A rail cart for 100 t has two welded box girders, and each needs inner plates that keep the box square and share load between its two side walls. The walls' inner faces are 310 mm apart. The top plate's underside lies 705 mm above the bottom plate's upper face. Cross beams meet the inner wall at every second plate and push down on it with up to 218 kN, half of which should reach the outer wall. Continuous seams run along the box's two upper inner corners. The bottom plate closes the box last, when nobody can reach inside, and is welded to the walls from outside. The girder is painted and works outdoors; 440 plates are needed a year.

The plate has to fill the box and pass about 109 kN from one wall to the other. A flat rectangle of S235, 310 x 705 mm, does this without folds or added stiffeners, and laser cutting gives a true edge for fillet welds.

It is 12 mm thick. At the walls, the cut corners leave 655 mm of height, so shear is 109,000 / (655 x 12) = 14 MPa. That is low, and the plate needs no more thickness for strength.

All four corners are cut off by 25 mm. At the top, the girder's long seams so run past without a stop. At the bottom there is no seam inside; the cuts there let water pass along the floor, and keep the plate the same either way up. The sides and top are welded. The bottom edge only stands against the closing plate, since no torch reaches it. The plate is symmetrical and can't be fitted the wrong way round.

CAD program (FreeCAD, mm):

```python
"""Deep diaphragm."""

import FreeCAD as App
import Part
from FreeCAD import Vector

WHEEL_FLANGE = 25
DECK_TOP = WHEEL_FLANGE + 865
THICK, WEB_T, THIN = 20, 15, 12  # deck and flanges; webs and end plates; ribs and diaphragms
SOFFIT = DECK_TOP - THICK
GIRDER_W = 340
GIRDER_ROOM = GIRDER_W - 2 * WEB_T
BELLY_Z = 125
SNIPE = 25  # corners cut off a plate where a weld runs through


def diaphragm_face(floor, z, snipe=SNIPE):
    x = GIRDER_ROOM / 2
    h = SOFFIT - 2 * THICK - floor
    points = [
        (-x + snipe, -h),
        (x - snipe, -h),
        (x, -h + snipe),
        (x, -snipe),
        (x - snipe, 0),
        (-x + snipe, 0),
        (-x, -snipe),
        (-x, -h + snipe),
    ]
    points.append(points[0])
    return Part.Face(Part.makePolygon([Vector(px, py, z) for px, py in points]))


plate = diaphragm_face(BELLY_Z, -THIN / 2).extrude(Vector(0, 0, THIN))

result = plate
Part.show(result)
```
